Grit that a brush roller throws back along the floor should be caught and led up into the roller again. Design the flexible lip that does it.

It is fixed under the rear rail of the roller's guard. From the middle of the cleaner on the floor, with +y ahead: the rail's flat underside is at z 4.5 mm and runs from y −4 to 2, for x −65 to 62. The roller's axis is at y 17, z 19, and its bristles turn at 19.5 mm radius; stay clear of them.

The cleaner drives both ways over hard floors, rugs and sills up to 8 mm, so the lip must yield and spring back for years. It must not lift the cleaner. Dry dust, room temperature. 60,000 a year.

The shape is the same all along, so I extrude it and cut it to 125 mm, the length of the roller it serves. EPDM bends over sills again and again and recovers well.

The section has two parts. A flat foot 1 mm thick and 5.2 wide lies against the rail and gives the adhesive enough area. Common glues and tapes peel off EPDM, so the foot is wiped with solvent and fixed with a cyanoacrylate made for rubber, which also holds on the guard's ABS. From there a leaf slopes forward and down at about 45°, like a shovel, and thins from 1.0 to 0.8 toward its tip.

The tip is drawn 0.2 above the floor, where it catches grit. A rubber extrusion 4.3 high varies by about 0.35 either way, so some lips will touch a hard floor and drag on it, bent by up to 0.15. At 4 MPa, a leaf 0.9 thick, 4.8 long and 125 wide then presses with about 0.25 N. In forward travel friction pushes against the leaf and, at 45°, multiplies this by 1/(1 − friction): 0.5 N at a friction of 0.5, 1.2 N at 0.8. That is little beside the cleaner's 22 N, but rubber on a clean, smooth floor can reach 1, where the tip digs in and may lift the cleaner. So the leaf must be shortened until its tip is drawn 0.5 above the floor. Even a lip 0.35 too high then clears a hard floor by 0.15, though grit finer than the gap passes under it. Its nearest face is 21.4 from the roller's axis, which leaves 1.9 to the bristles.

CAD program (CadQuery, mm):

```python
"""Guard lip."""

import cadquery as cq

CORE_ENDS = (-64, 61)
GUARD_Z = 4.5
LIP_SECTION = [(-4, GUARD_Z), (1.2, GUARD_Z), (4.9, 0.7), (4.3, 0.2), (0.8, GUARD_Z - 1), (-4, GUARD_Z - 1)]


result = (
    cq.Workplane("YZ", origin=(CORE_ENDS[0], 0, 0))
    .polyline(LIP_SECTION)
    .close()
    .extrude(CORE_ENDS[1] - CORE_ENDS[0])
)
```
